A sprung blade on an outdoor fuse holder snaps round to break load current. Design the pivot it turns on. Datum: the front face of a brass yoke's back leg.

- Behind the datum: the 2 mm leg, then a 17 mm bronze lug, both with 8.4 mm holes, then an M8 lock nut 9.2 mm high.
- In front: a torsion spring, 10.9 mm inside, up to 21 mm; the yoke's front leg from 23 to 25 mm; the 2 mm blade on it. Leg and blade have 10.2 mm holes.
- A wave washer, 10.5 × 20 mm, must sit on the blade at 0.8 mm height. It then presses the blade on the yoke with 30 N, whatever the nut's torque.
- The blade swings 40° and must stay free. Its spring pulls sideways with about 23 N.
- Fitted from the front, with a tool for holding it there.
- Rain and ice; 20,000 a year.

The nut must be tight while the blade stays free, so this is a shoulder screw. The 10 mm shank seats on the yoke's back leg, on only 23 mm², so the nut's torque must be limited. Its 27.8 mm length, less 27 mm to the blade's front face, leaves exactly the 0.8 mm that the wave washer needs.

It is cold-headed in 304 with a rolled M8 thread, which suits plain steps without undercuts. The shank has 0.2 mm play in the blade and stays inside the spring's coil.

The stud is 30 mm long. It passes 19 mm of yoke and lug and the 9.2 mm nut, with 1.8 mm to spare. Only its last 16 mm is threaded.

The 15 mm head, 2.5 mm thick, bears on the washer's inner part. A 4 mm hexagon socket, 3 mm deep, holds the pivot while the nut is turned. Bending from the 23 N spring pull is slight, about 12 MPa at the stud.

The part in CadQuery (millimetres):

```python
"""Blade pivot."""

import math

import cadquery as cq

CHUTE_Z = 45
BLADE_T = 2
PAD_Z = 17
YOKE_T = 2
PIVOT_D = 10
PIVOT_HEAD = 15
PIVOT_HEAD_T = 2.5
PIVOT_KEY = 4
PIVOT_KEY_DEEP = 3
PIVOT_THREAD = 8
PIVOT_STUD = 30
WAVE_GAP = 0.8
PIVOT_L = CHUTE_Z + BLADE_T / 2 + WAVE_GAP - PAD_Z - YOKE_T

pivot = (
    cq.Workplane("XY")
    .circle(PIVOT_THREAD / 2)
    .extrude(-PIVOT_STUD)
    .faces(">Z")
    .workplane()
    .circle(PIVOT_D / 2)
    .extrude(PIVOT_L)
    .faces(">Z")
    .workplane()
    .circle(PIVOT_HEAD / 2)
    .extrude(PIVOT_HEAD_T)
    .faces(">Z")
    .edges()
    .fillet(1)
)
key = (
    cq.Workplane("XY")
    .workplane(offset=PIVOT_L + PIVOT_HEAD_T)
    .polygon(6, PIVOT_KEY / math.cos(math.pi / 6))
    .extrude(-PIVOT_KEY_DEEP)
)
pivot = pivot.cut(key)

result = pivot
```
